If a wheel of a hanging rail robot fails, this part must catch the rail's lower flange; it also meets the end-of-line buffer and holds the drive cover. Taking "out" from the rail's middle and "up" from the wheel axis, the flange runs from the web at 3 to its edge at 34 out, with its top at -35 up; the buffer's 18 mm cap pushes along the rail at 28 out, -14 up, with 300 N. The part sits on the end of a 10 mm plate (42 to 52 out) with M4 threads at 47 out, -8 and 14 up. The cover's wall lies 4 mm beyond that end, slotted within 53 out above -58 up to let the buffer and screw heads through, with M4 screws at 60 out, -65 and 25 up, and a 26 mm guide roller, centred at 47 out between -46 and -34 up, reaches 4 mm past the plate's end. A damp tunnel; 320 a year.

Three jobs lie in one plane, so a flat plate does them all. The 4 mm between plate end and cover sets its thickness. I laser-cut it from stainless 304, which needs no coating to survive the damp, and tap the cover's two M4 holes.

The nose reaches in to 14 mm out, 20 mm over the flange, and its lower edge is at -32, so it runs 3 mm clear until a wheel fails. The buffer is the hard case, since it bends the plate across its thin direction. The nose is weakest at its root, 38 mm out, where the lever is 10 mm: 300 × 10 = 3 N·m. On a section 32 mm high and 4 mm thick (85 mm³) that is 35 MPa, well below yield.

Beside the guide roller the plate is cut back to 62 mm out. Below it a tail runs down to -73 for the cover's lower screw.

CAD program (FreeCAD, mm):

```python
"""Hook."""

import math

import FreeCAD as App
import Part
from FreeCAD import Vector

CLEAR = {3: 3.4, 4: 4.5, 5: 5.5, 6: 6.6, 8: 9, 10: 11}  # ISO 273 medium
HOOK_T = 4
HOOK_TOP = 33
PLATE_OUT, PLATE_T = 42, 10
HOOK_OUTLINE = [(14, -32, 2), (62, -32, 1), (62, -50, 1), (53, -50, 1), (53, -73, 2), (70, -73, 2), (70, HOOK_TOP, 2), (38, HOOK_TOP, 2), (38, 0, 4), (14, -12, 2)]
HOOK_SCREWS = [(PLATE_OUT + PLATE_T / 2, up) for up in (-8, 14)]
COVER_SCREWS = [(60, -65), (60, 25)]


def outline(corners, z):
    """A face at height z through corners (x, y, radius)."""
    points = [Vector(x, y, z) for x, y, r in corners]
    arcs = []
    for i, p in enumerate(points):
        r = corners[i][2]
        to_last = (points[i - 1] - p).normalize()
        to_next = (points[(i + 1) % len(points)] - p).normalize()
        half = to_last.getAngle(to_next) / 2
        setback = r / math.tan(half)
        middle = p + (to_last + to_next).normalize() * (r / math.sin(half) - r)
        arcs.append((p + to_last * setback, middle, p + to_next * setback))

    edges = []
    for i, arc in enumerate(arcs):
        edges.append(Part.LineSegment(arcs[i - 1][2], arc[0]).toShape())
        edges.append(Part.Arc(*arc).toShape())
    return Part.Face(Part.Wire(edges))


def holes(points, d, top, depth):
    return [Part.makeCylinder(d / 2, depth, Vector(x, y, top - depth)) for x, y in points]


def make_hook():
    """Reaches over the flange, meets the buffer and carries the cover. X is out, Y is up, and Z runs along the rail from the middle of the thickness."""
    hook = outline(HOOK_OUTLINE, -HOOK_T / 2).extrude(Vector(0, 0, HOOK_T))
    hook = hook.cut(holes(HOOK_SCREWS, CLEAR[4], HOOK_T / 2, HOOK_T))
    hook = hook.cut(holes(COVER_SCREWS, 4, HOOK_T / 2, HOOK_T))
    return hook


result = make_hook()
Part.show(result)
```
